- Joins a battery holder to the two decks of a drone's body, at the decks' edge.
- Datum: the axis of the deck holes, halfway between the decks.
- Decks: 3 mm sheets with inner faces 40 mm apart. Each has one 4.5 mm hole for an M4 screw on the axis.
- Holder: an upright 3 mm plate whose inner face is 6 mm outboard of the axis. It has two openings for M5 screws, 10 mm above and below the datum and 10 mm to one side of it.
- Load: the holder guides a 12 kg battery, which stands on the landing gear. Two such posts tie the holder to the body. Allow 150 N of outward pull on each in a rough landing.
- Room: 10 mm along the edge on the side away from the M5 screws, 30 mm on the other, and 25 mm inboard of the holder.
- Outdoor use; 240 a year.

The post has to take screws from three directions without their holes meeting. A block sawn from 25 × 12 mm flat bar does this: only its length of 40 mm is cut, and the holes are drilled and tapped in a jig.

The M4 threads enter from both ends, in the middle of the 12 mm thickness. They are 11 mm deep, and their core holes reach 13.1 mm, past the height of the cross holes. The 10 mm offset keeps them apart: 5.5 mm of metal stands between an M4 thread and an M5 thread.

The M5 holes run right through, so an M5 × 12 screw has 9 mm of thread behind the 3 mm holder. A pull of 150 N is little for two such screws. Aluminium 6061 is light and holds these threads well, and anodising suits it to outdoor use.

CAD program (CadQuery, mm):

```python
"""Holder post. The origin is the block's middle; the brief's datum, the axis of the deck holes, stands at y = 6."""

import cadquery as cq

PITCH = {2.5: 0.45, 3: 0.5, 4: 0.7, 5: 0.8, 6: 1, 10: 1}
STUB_H = 40
POST_THREAD = 11
HOLDER_POST = (12, 25)
HOLDER_POST_Y = (6, -4)
HOLDER_SCREWS = (-10, 10)


def rod(d, at, way, length):
    """A cylinder that starts at a point."""
    return cq.Workplane(cq.Plane(origin=at, normal=way)).circle(d / 2).extrude(length)


def blind_thread(d, at, way, depth):
    """A tapped hole; its core hole runs three pitches further."""
    core = rod(d - PITCH[d], at, way, depth + 3 * PITCH[d])
    return rod(d, at, way, depth).union(core)


post = cq.Workplane("XY").box(*HOLDER_POST, STUB_H)
for s in (1, -1):
    post = post.cut(blind_thread(4, (0, HOLDER_POST_Y[0], s * STUB_H / 2), (0, 0, -s), POST_THREAD))
for z in HOLDER_SCREWS:
    post = post.cut(rod(5, (-10, HOLDER_POST_Y[1], z), (1, 0, 0), 20))

result = post
```
